A spraying drone of 72 kg lands on tubular legs. This part joins a rear leg to the underside of a frame rail. Datum: the rail's underside, on its centre line; X forward along the rail, Z up.

- Rail: 25 mm wide, its corners rounded to 2.5 mm. It offers M6 threads from below at any of x = -29, 6 and 29.
- Leg: 22 mm tube. Its axis meets the underside at x = -21 and leans 33° rearward on its way down. The tube's end lies 22 mm down that axis, and an M5 cross bolt passes 54 mm down it.
- A hinge fitting lies against the rail's outer face, from 12.5 mm off the centre line, and hangs 10 mm below the underside. One part must serve left and right.
- In a hard landing it must outlast the leg, which yields at 128 N m.
- Outdoors, wet with crop chemicals. 2,000 a year.

The leg must bend before its socket does, so I want a solid block with a long grip. It is milled from 6061-T6 flat bar: the side view is one profile, 28 mm thick, and 2,000 a year don't call for a casting tool.

The bore is 22.2 mm and grips the last 44 mm of the tube, with 2.9 mm of wall beside it. The cross bolt sits 12 mm inside the mouth.

The leg leaves rearward, so it would block the key's way to a screw at x = -29. I use the threads at 6 and 29, with 13 mm counterbores that give the key a straight way from below. A 10 mm foot runs forward to x = 38. If the leg pries about that edge, the nearer screw's lever is 9 mm and the other's 32: 128,000 × 32 / (32² + 9²) = 3.7 kN, or 184 MPa in an M6 thread. Sideways the rail's flat ends only 10 mm from both screws: 128,000 / (2 × 10) = 6.4 kN each, or 318 MPa. That needs stainless screws of class 70, which yield at 450 MPa.

The foot's thickness comes from the same case. Prying about its front edge puts 74 N m on its root, at x = 20.5, where the foot is 24 mm wide. At 8 mm thick it would bear 289 MPa and give before the leg, since 6061-T6 yields at 276. At 10 mm it bears 185 MPa. The screws are M6 × 20, which leaves 10 mm of their length for the rail.

Both flanks are cut back to 12 mm from the centre for the top 13 mm, which clears the hinge fitting on either hand.

The model, in OpenSCAD:

```openscad
// Rear leg socket.

$fn = 96;
eps = 0.01;

// clearance holes by thread
CLEAR_M5 = 5.5;
CLEAR_M6 = 6.6;

PLUG_HALF = 38;
LEG_D = 22;
LEG_RAKE = -33;  // from the normal of the rails
LEG_OFFSET = -21;  // along the rail from the datum
LEG_SCREWS = [6, 29];
LEG_TOP = 22;
LEG_SOCKET_DEPTH = 66;
LEG_BOLT = 54;
LEG_SOCKET_HALF = 14;
LEG_SOCKET_FOOT = 10;
LEG_SHOULDER = 18;
LEG_COUNTERBORE = 13;
LEG_REBATE = [12, 13];  // half width and depth where the hinge root passes

// A tangent arc of radius r at corner p, on the way from a to b.
function rounded_corner(a, p, b, r, steps = 24) =
    r == 0 ? [p] :
    let (
        u = (a - p) / norm(a - p),
        v = (b - p) / norm(b - p),
        half = acos(u * v) / 2,
        centre = p + (u + v) / norm(u + v) * r / sin(half),
        start = p + u * r / tan(half) - centre,
        from = atan2(start.y, start.x),
        sweep = -sign(cross(u, v)) * (180 - 2 * half)
    )
    [for (i = [0:steps])
        let (t = from + sweep * i / steps)
        centre + r * [cos(t), sin(t)]];

// An outline from corners [x, y, radius].
module outline(corners) {
    n = len(corners);
    points = [for (c = corners) [c[0], c[1]]];
    polygon([for (k = [0:n - 1])
        each rounded_corner(points[(k + n - 1) % n], points[k], points[(k + 1) % n], corners[k][2])]);
}

module leg_in_socket() {
    translate([LEG_OFFSET, 0, 0]) rotate([0, -LEG_RAKE, 0]) children();
}

// Corner of the leg's end, side s, in the XZ plane.
function leg_tip(s) = [
    LEG_OFFSET + s * LEG_SOCKET_HALF * cos(LEG_RAKE) + LEG_SOCKET_DEPTH * sin(LEG_RAKE),
    s * LEG_SOCKET_HALF * sin(LEG_RAKE) - LEG_SOCKET_DEPTH * cos(LEG_RAKE),
    1
];

module leg_socket_outline() {
    outline([
        [-PLUG_HALF, 0, 0],
        [PLUG_HALF, 0, 0],
        [PLUG_HALF, -LEG_SOCKET_FOOT, 2],
        [LEG_SHOULDER, -LEG_SOCKET_FOOT, 7],
        leg_tip(1),
        leg_tip(-1)
    ]);
}

difference() {
    rotate([90, 0, 0])
        linear_extrude(2 * LEG_SOCKET_HALF, center = true)
            leg_socket_outline();

    // rebates for the hinge root
    for (s = [0, 1])
        mirror([0, s, 0])
            translate([-2 * PLUG_HALF, LEG_REBATE[0], -LEG_REBATE[1]])
                cube([4 * PLUG_HALF, LEG_SOCKET_HALF - LEG_REBATE[0] + eps, LEG_REBATE[1] + eps]);

    // leg bore and its cross bolt
    leg_in_socket() {
        translate([0, 0, -LEG_SOCKET_DEPTH - eps])
            cylinder(d = LEG_D + 0.2, h = LEG_SOCKET_DEPTH - LEG_TOP + eps);
        translate([0, 0, -LEG_BOLT])
            rotate([90, 0, 0])
                cylinder(d = CLEAR_M5, h = 2 * LEG_SOCKET_HALF + 2 * eps, center = true);
    }

    // screws; the outer one bears directly on the foot
    for (x = LEG_SCREWS)
        translate([x, 0, -LEG_SOCKET_FOOT - eps])
            cylinder(d = CLEAR_M6, h = LEG_SOCKET_FOOT + 2 * eps);
    translate([LEG_SCREWS[0], 0, -LEG_SOCKET_DEPTH])
        cylinder(d = LEG_COUNTERBORE, h = LEG_SOCKET_DEPTH - LEG_SOCKET_FOOT);
}
```
